A satellite antenna stands on four posts above a round boom. Design the plate between posts and boom. From its centre, with x along the boom: the posts are 8 mm across, with M4 threads at (±25, ±25). Two split clamps go round the boom at x ±29. Their flat tops, 6 mm above the boom, are 7 mm along x and 33 across, each with M3 threads at y ±13. The screws for the posts come from below and those for the clamps from above, and each must be reached with the other parts in place. A branch or a hand may push the antenna sideways with 50 N, 112 mm above the plate's underside. It lives outdoors. We make 24 a year.

The push makes 5.6 N m at the plate. Across the boom, each pair of posts then pulls or presses with 5,600 / 50 = 112 N. The pair that pulls bends the plate most, over the clamps' screws, 12 mm further in. There two holes of 3.4 leave 65 mm of the plate's width, and at 4 mm thick that is 112 x 12 / (65 x 4² / 6), or about 8 MPa, so 4 mm is ample.

It is a flat laser-cut piece of 6061, 72 x 66 mm with corners of radius 8, anodised. All eight holes are plain clearance holes cut with the outline, 4.5 for the posts and 3.4 for the clamps, so nothing is left to drill.

The M4 heads underneath start at y 21.5 and the clamps end at 16.5, which leaves 5 mm. On top, the M3 heads clear the posts by over 5 mm. The M4 heads take a straight driver, and the M3 heads a short key from the side, between the posts.

The part in CadQuery (millimetres):

```python
"""Stand base."""

import cadquery as cq


def grid(a, b, u=0, v=0):
    """Four points, a and b to each side of (u, v)."""
    return [(u + i * a, v + k * b) for i, k in ((1, 1), (-1, 1), (-1, -1), (1, -1))]


CLEAR = {3: 3.4, 4: 4.5}
CLAMP_X = 29
CLAMP_SCREW = 13
STAND_POSTS = grid(25, 25)
STAND_PLATE_T = 4


def make_stand_base():
    return (
        cq.Workplane("XY")
        .box(2 * 36, 2 * 33, STAND_PLATE_T, centered=(True, True, False))
        .edges("|Z")
        .fillet(8)
        .faces(">Z")
        .workplane(origin=(0, 0, STAND_PLATE_T))
        .pushPoints(STAND_POSTS)
        .hole(CLEAR[4])
        .pushPoints(grid(CLAMP_X, CLAMP_SCREW))
        .hole(CLEAR[3])
    )


result = make_stand_base()
```
